Design the rim of a powder vessel's charging port, on which a flat lid, 290 mm in diameter, closes. It is welded on top of a neck 254 mm inside and 260 mm outside. The seal is a silicone ring of 6 mm round cord with a 260 mm bore, and wants 15 to 30% squeeze. Four swing bolts on a 324 mm circle draw the lid down, and operators will tighten them by feel. The vessel turns upside down, so the lid and its bolts bear up to 500 N of powder as well as the ring's push. Food and drug powders pass through, and the seal is taken off for cleaning after batches. Production is 60 a year.

Operators tighten by feel, so the squeeze must not depend on them. I let the lid land on metal: a spigot 6 mm wide round the port, with the seal in a step 4.8 mm deep outside it. The 6 mm cord thins to 5.93 mm as the ring is stretched over the spigot, so it is always squeezed by 1.13 mm, which is 19%.

The step is open outward, not a closed groove, so it can be wiped and the ring simply pulls off. The spigot is 266 mm across, and the 260 mm ring stretches over it and stays put when the lid is open.

The ring is stainless 304, 254 mm inside, 290 mm outside and 12.7 mm thick. That leaves 7.9 mm under the seal. It is laser cut from plate, then the step and the lid's seat are turned in one chucking so that their depth is true.

The part in CadQuery (millimetres):

```python
"""Neck flange."""

import cadquery as cq

NECK_R = 127
FLANGE_T = 12.7
LID_R = 145
O_RING_D = 266
REBATE_DEPTH = 4.8

step = FLANGE_T - REBATE_DEPTH  # the O-ring is stretched over the spigot, which stops the lid

result = (
    cq.Workplane("XY")
    .circle(LID_R)
    .circle(NECK_R)
    .extrude(step)
    .union(cq.Workplane("XY").circle(O_RING_D / 2).circle(NECK_R).extrude(FLANGE_T))
)
```
